- Cools a 48 V motor inverter from below, through the 8 mm aluminium plate on which the inverter stands.
- It needs at least 0.1 m² of surface in the air, which moves slowly from front to rear.
- Datum: the inverter's centre, on the plate's underside.
- Fixing points: four tapped M5 holes in the plate, 77 mm to each side and 45 mm fore and aft.
- The inverter's own screws come through 113 mm to each side and stand 2 mm proud.
- Free room: 74 mm fore and aft, 60 mm down.
- The bay is ventilated through filters; some damp gets in.
- Yearly need: 200.

A bare plate of this footprint has only 0.026 m², so I need fins. A comb profile in 6063 comes as bar. Sawing it to length and drilling four holes is all the work, and no die has to be paid for.

Fifteen fins, 3 mm thick and 30 mm high on a 6 mm base, give 0.14 m² over a length of 130 mm. They run fore and aft with the air. Gaps of 11 mm keep the slow stream moving and let an 8.5 mm screw head sit between two fins. The 14 mm pitch puts the holes, 154 mm apart, in the middle of a gap.

At 199 mm wide the sink stays inside the inverter's protruding screws. It is bedded in heat paste. The temperature at full current is still to be measured.

The model, in CadQuery:

```python
"""Heat sink. The origin is the inverter's centre on the plate's underside; +y points down, and z runs fore and aft."""

import cadquery as cq

CLEAR = {3: 3.4, 4: 4.5, 5: 5.5, 6: 7, 8: 9, 10: 11, 12: 13.5, 16: 17.5}
SINK_L, SINK_H, SINK_BASE, FINS, FIN_PITCH, FIN_T = 130, 36, 6, 15, 14, 3
FEET = {"inverter": (226, 110), "fuse": (0, 116), "contactor": (72, 0), "distributor": (326, 50), "converter": (50, 136), "relay": (190, 0),
        "computer": (186, 90), "pump": (150, 120), "manifold": (200, 80), "radar": (140, 60), "radio": (160, 100), "level": (60, 40), "lamp": (60, 0),
        "isolator": (84, 60), "charge": (44, 44), "guide": (58, 58), "box": (114, 104), "junction": (0, 80), "louvre": (238, 238), "sink": (154, 90),
        "guard radar": (96, 0), "chopper": (184, 60), "filter": (64, 0), "rinse": (48, 0)}


def feet(unit, at=(0, 0)):
    """The screw pattern of a unit, or of this sink."""
    return sorted({(at[0] + i * FEET[unit][0] / 2, at[1] + j * FEET[unit][1] / 2) for i in (-1, 1) for j in (-1, 1)})


def sink_profile():
    fins = [(k - FINS // 2) * FIN_PITCH for k in range(FINS)]
    comb = [(x + k * FIN_T / 2, y) for x in fins for k, y in ((-1, SINK_BASE), (-1, SINK_H), (1, SINK_H), (1, SINK_BASE))]
    return [(comb[-1][0], 0), *reversed(comb[1:-1]), (comb[0][0], 0)]


sink = cq.Workplane("XY").polyline(sink_profile()).close().extrude(SINK_L / 2, both=True)
holes = cq.Workplane("XZ").pushPoints(feet("sink")).circle(CLEAR[5] / 2).extrude(-SINK_BASE)

result = sink.cut(holes)
```
